Thumb and finger turn this knob by 120° to lift a feed roller on the front of a wire stripper, against about 0.75 N·m, an estimate still to be tested. Measured forward from the front plate, its 8 mm shaft ends at 9.1 mm and has a cross hole at 6.3 mm for a pin of 3 × 20 mm; round the shaft a wave spring, 10 mm inside and 14 mm outside, works at a length of 3.3 mm between plate and knob and pushes with 45 N. With the roller down, the shaft's cross hole stands upright and the grip should lie 18° from level, its right end lower. A dial film 0.5 mm thick lies on the plate, and the edge of its 23 mm hole should be hidden; the knob is handled at every change of wire, in a dry workshop, and 500 are made a year.

The fingers need a couple, so the grip is a wing 37 mm long and 7 mm thick: 0.75 / 0.037 = 20 N at each tip. It starts as a turned mushroom. Milling away both sides leaves the wing, with tips that are already round in plan. Milling alone would leave the edges of these sides sharp where the fingers press with 20 N, so they are rounded to 0.5 mm before the knob is polished and plated. The turned corner under the wing has the same radius, so that the rounding runs on down to the boss.

The 26 mm rim covers the film's hole by 1.5 mm all round and stands 1.3 mm off the plate, so it turns 0.8 mm clear of the film. A recess 2 mm deep makes up the spring's 3.3 mm and hides it.

The blind 8 mm bore keeps the shaft's end out of sight. A cross pin carries the torque, with 0.75 / 0.008 = 94 N on each side of the shaft. The boss is 22 mm across, so the 20 mm pin ends 1 mm below its surface.

I choose brass C360, which turns and mills easily, and polish and chrome plate it, as it is often handled.

The part in build123d (millimetres):

```python
"""Lift knob. A turned mushroom, cut away on both sides to leave the wing.

z = 0 is the knob's back, 1.3 in front of the plate, and z rises towards the operator.
KNOB_BACK and KNOB_PIN_Y are measured from the plate, negative towards the operator.
"""

from build123d import *

PIN_FIT = 0.02
LEAD_IN = 0.3
CHAMFER = 0.5
KNOB_TILT = 18
KNOB_BACK = -1.3
KNOB_PIN_Y = -6.3
KNOB_BORE_L = 8
KNOB_RIM_D, KNOB_RIM_H, KNOB_BOSS_D, KNOB_BOSS_H, KNOB_WING_L, KNOB_WING_T, KNOB_WING_H, KNOB_H = 26, 3, 22, 10, 37, 7, 6, 19.5
KNOB_EDGE_R = 0.5
KNOB_RECESS_D = 14.5
KNOB_RECESS_L = 2
CAM_SHAFT_D = 8
CAM_PIN_D = 3
ON = (Align.CENTER, Align.CENTER, Align.MIN)
UNDER = (Align.CENTER, Align.CENTER, Align.MAX)


def across(y):
    """The plane of x and z at this y; it faces -y, to the side of the knob."""
    return Plane.XZ.offset(-y)


def level(z):
    return Plane.XY.offset(z)


def outline(*corners):
    """A face through the corners (u, v) or (u, v, radius)."""
    points = [c[:2] for c in corners]
    if sum(a[0] * b[1] - a[1] * b[0] for a, b in zip(points, points[1:] + points[:1])) < 0:
        points.reverse()
    with BuildSketch(mode=Mode.PRIVATE) as sketch:
        Polygon(*points, align=None)
        for u, v, radius in (c for c in corners if len(c) == 3 and c[2]):
            fillet(sketch.vertices().sort_by_distance((u, v, 0))[0], radius)
    return sketch.sketch


def half_section(*corners):
    """What a turned piece is revolved from: corners (diameter, z) or (diameter, z, radius)."""
    return Plane.XZ * outline(*[(c[0] / 2, *c[1:]) for c in corners])


def drill(plane, points, d, depth):
    """Holes into the face that the plane lies on; a negative depth, into a face that looks the other way."""
    with Locations(*[plane.location * Pos(*p) for p in points]):
        Cylinder(d / 2, abs(depth), align=UNDER if depth > 0 else ON, mode=Mode.SUBTRACT)


def lead_in(plane, points, d, way=1):
    """Chamfers the mouths of holes; way is -1 in a face that looks the other way."""
    with Locations(*[plane.location * Pos(*p) * Rot(180 * (way < 0), 0, 0) for p in points]):
        Cone(d / 2 - LEAD_IN, d / 2 + LEAD_IN, 2 * LEAD_IN, align=UNDER, mode=Mode.SUBTRACT)


def ream(plane, points, d, depth):
    """Blind seats, with the drill a little deeper."""
    way = 1 if depth > 0 else -1
    drill(plane, points, d, depth)
    drill(plane, points, round(d - 0.2, 1), depth + 0.6 * way)
    lead_in(plane, points, d, way)


def seat_cam_shaft(tilt):
    """The recess for the wave spring that keeps a knob set, its bore, and the hole of its cross pin"""
    drill(level(0), [(0, 0)], KNOB_RECESS_D, -KNOB_RECESS_L)
    ream(level(KNOB_RECESS_L), [(0, 0)], CAM_SHAFT_D, KNOB_RECESS_L - KNOB_BORE_L)
    drill(Plane(Rot(0, 0, tilt) * across(-KNOB_RIM_D).location), [(0, KNOB_BACK - KNOB_PIN_Y)], CAM_PIN_D - PIN_FIT, 2 * KNOB_RIM_D)


neck = KNOB_BOSS_D - 2
with BuildPart() as part:
    boss = [(0, 0), (KNOB_RIM_D, 0), (KNOB_RIM_D, KNOB_RIM_H - CHAMFER), (KNOB_RIM_D - 2 * CHAMFER, KNOB_RIM_H), (KNOB_BOSS_D, KNOB_RIM_H),
            (KNOB_BOSS_D, KNOB_BOSS_H - 2), (neck, KNOB_BOSS_H - 1), (neck, KNOB_BOSS_H + 1, KNOB_EDGE_R)]
    revolve(half_section(*boss, (KNOB_WING_L, KNOB_H - KNOB_WING_H, 1), (KNOB_WING_L, KNOB_H, 1.5), (0, KNOB_H)))  # round wing tips
    with BuildSketch(level(KNOB_BOSS_H)):
        Circle(KNOB_WING_L)
        Rectangle(3 * KNOB_WING_L, KNOB_WING_T, mode=Mode.SUBTRACT)
    extrude(amount=KNOB_H, mode=Mode.SUBTRACT)
    # the fingers press on the milled sides: all their edges are rounded but the lowest, at the boss
    fillet([edge for side in part.faces().filter_by(Axis.Y) for edge in side.edges().sort_by(Axis.Z)[1:]], KNOB_EDGE_R)
    seat_cam_shaft(KNOB_TILT)

result = part.part
```
